- Joins a carbon tube to a member that may slip through it when a telescopic drive shaft is overloaded.
- Datum: upper end of the carbon tube, heights upward. Tube: 28 mm outside, 25 mm bore.
- Slipping member: a 20 mm shank on the same axis, with a 30 mm head whose underside normally stands at 82 mm. It must be able to come down 78 mm.
- Friction comes from two bought tolerance rings, 8 mm wide, each running in a 21.5 mm groove and slipping at 600 to 750 N. The farther apart they sit, the better they guide.
- A 3 × 3 × 20 mm key rides in the shank's keyway, whose floor is 9.2 mm from the axis.
- Torque: 18 Nm peak. Dry air, swinging fast, so mass counts.
- Quantity: 200 a year.

The head is 30 mm wide and can't enter a 25 mm tube, so the sleeve has two parts: a wide shroud above the tube's end and a spigot inside it.

The shroud is 34 mm outside with a 30.4 mm bore. Its floor lies 4 mm above the tube's end, which gives the head its 78 mm. The spigot is 24.8 mm across and 50 long, bonded in with 0.2 mm for epoxy. At 1.5 kN the joint sees under 0.5 MPa.

The shank passes a 20.2 mm bore. The two ring grooves sit near the ends of the spigot, 38 mm from middle to middle, so the rings hold the shank straight; the wall over them is 1.65 mm. Between them a milled window takes the key. It is put in from outside, and the carbon tube then covers it.

6061 is strong enough at these loads, and light. The sleeve is bored from both ends of a bar and anodised.

CAD program (FreeCAD, mm):

```python
"""Upper sleeve. Its spigot holds the two tolerance rings, and between them the key, in a window that the carbon tube covers.
Z = 0 is the sleeve's upper end, 55 above the upper end of the carbon tube.
Only UPPER_SLEEVE_Z, SHAFT_TOP and SLIP_KEY_Z count from the whole machine's origin, 64 higher."""

import FreeCAD as App
import Part
from FreeCAD import Vector

LEAD, EDGE = 0.5, 0.3  # lead-in chamfers
BOND = 0.2
STUB_FILLET = 1
SHAFT_BORE = 25
UPPER_SLEEVE_D, UPPER_SLEEVE_Z, UPPER_SLEEVE_L = 34, -64, 55
SHROUD_BORE, SHROUD_DEPTH, SPIGOT_L = 30.4, 51, 50  # the sleeve takes in the slipping member's head and is bonded inside the carbon tube
MIDDLE_D = 20
KEY_W = 3
KEY_L = 20
RING_GROOVE_D = 21.5
RING_W = 8
RING_Z = (2, 40)
SLIP_PLAY = 0.2
SLIP_KEY_FLOOR = 9.2
SHAFT_TOP = UPPER_SLEEVE_Z - UPPER_SLEEVE_L
SLIP_KEY_Z = SHAFT_TOP - SPIGOT_L / 2


def revolve_profile(profile):
    """Turns (radius, z) corners about Z."""
    points = [Vector(r, 0, z) for r, z in profile]
    face = Part.Face(Part.makePolygon(points + points[:1]))
    return face.revolve(Vector(0, 0, 0), Vector(0, 0, 1), 360)


def disc(d, z0, z1):
    return Part.makeCylinder(d / 2, abs(z1 - z0), Vector(0, 0, min(z0, z1)))


def hole(d, depth, lead, z=0):
    """A hole down from z, with a lead-in."""
    cone = Part.makeCone(d / 2, d / 2 + lead, lead, Vector(0, 0, z - lead))
    return disc(d, z - depth, z).fuse(cone)


def key_plan(width, length, floor, z):
    r, h = width / 2, (length - width) / 2
    a, b = Vector(-r, floor, z - h), Vector(r, floor, z - h)
    c, d = Vector(r, floor, z + h), Vector(-r, floor, z + h)
    return Part.Face(Part.Wire([
        Part.Arc(a, Vector(0, floor, z - h - r), b).toShape(),
        Part.LineSegment(b, c).toShape(),
        Part.Arc(c, Vector(0, floor, z + h + r), d).toShape(),
        Part.LineSegment(d, a).toShape(),
    ]))


SPIGOT_R, SPIGOT_END = (SHAFT_BORE - BOND) / 2, -UPPER_SLEEVE_L - SPIGOT_L
UPPER_PROFILE = [(SPIGOT_R - LEAD, SPIGOT_END), (SPIGOT_R, SPIGOT_END + LEAD), (SPIGOT_R, -UPPER_SLEEVE_L), (UPPER_SLEEVE_D / 2 - LEAD, -UPPER_SLEEVE_L),
                 (UPPER_SLEEVE_D / 2, LEAD - UPPER_SLEEVE_L), (UPPER_SLEEVE_D / 2, -EDGE), (UPPER_SLEEVE_D / 2 - EDGE, 0)]
RING_GROOVES = [(-UPPER_SLEEVE_L - z, -UPPER_SLEEVE_L - z - RING_W - 0.1) for z in RING_Z]

sleeve = revolve_profile([(0, SPIGOT_END), *UPPER_PROFILE, (0, 0)])
sleeve = sleeve.cut(hole(SHROUD_BORE, SHROUD_DEPTH, LEAD))
sleeve = sleeve.cut(hole(MIDDLE_D + SLIP_PLAY, -SPIGOT_END, STUB_FILLET, -SHROUD_DEPTH))
for ends in RING_GROOVES:
    sleeve = sleeve.cut(disc(RING_GROOVE_D, *ends))
key = key_plan(KEY_W, KEY_L, SLIP_KEY_FLOOR, SLIP_KEY_Z - UPPER_SLEEVE_Z)
sleeve = sleeve.cut(key.extrude(Vector(0, 2 * KEY_W, 0)))

result = sleeve.removeSplitter()
Part.show(result)
```
